The customer's name has to appear on the front of a light-coloured phone cabinet, on the rail above the top left door. Measured from the cabinet's top edge, the rail's flat face runs from 2 to 18 mm down, between rounded edges, and it starts 2 mm in from the left side; the plate goes onto finished powder coat, carries no load, is wiped weekly indoors, and 400 are needed a year.

Only the flat of the rail gives a flat plate full contact, and that is 16 mm high. The badge is 12 mm high, which leaves 4 mm to share above and below, and 33 mm long for a short name. A blank plate would leave the customer's name off the cabinet, so the name is screen-printed on the face in white vinyl ink, which bears wiping, within 29 x 8 mm to stay 2 mm clear of the edges, before the sheet is cut.

It is black PVC, 1 mm thick, so it stands out from the light coat and bears wiping. A self-adhesive back avoids holes in the finished rail. The corners are rounded to 2.5 mm, as square ones would catch the cloth and lift. A steel-rule die cuts the whole outline from sheet, and such a die is cheap enough for 400 a year.

The model, in FreeCAD:

```python
"""Badge. Self-adhesive name plate.

The customer's name is printed in white on the face, within 29 x 8, before cutting; the print isn't modelled.

The origin is the middle of its glued back, not the cabinet's top edge; z points out of the cabinet.
"""

import FreeCAD as App
import Part
from FreeCAD import Vector

BADGE_W = 33
BADGE_H = 12
BADGE_T = 1
BADGE_CORNER = 2.5

plate = Part.makeBox(BADGE_W, BADGE_H, BADGE_T, Vector(-BADGE_W / 2, -BADGE_H / 2, 0))
corners = [e for e in plate.Edges if abs(e.tangentAt(e.FirstParameter).z) > 0.99]
result = plate.makeFillet(BADGE_CORNER, corners)

Part.show(result)
```
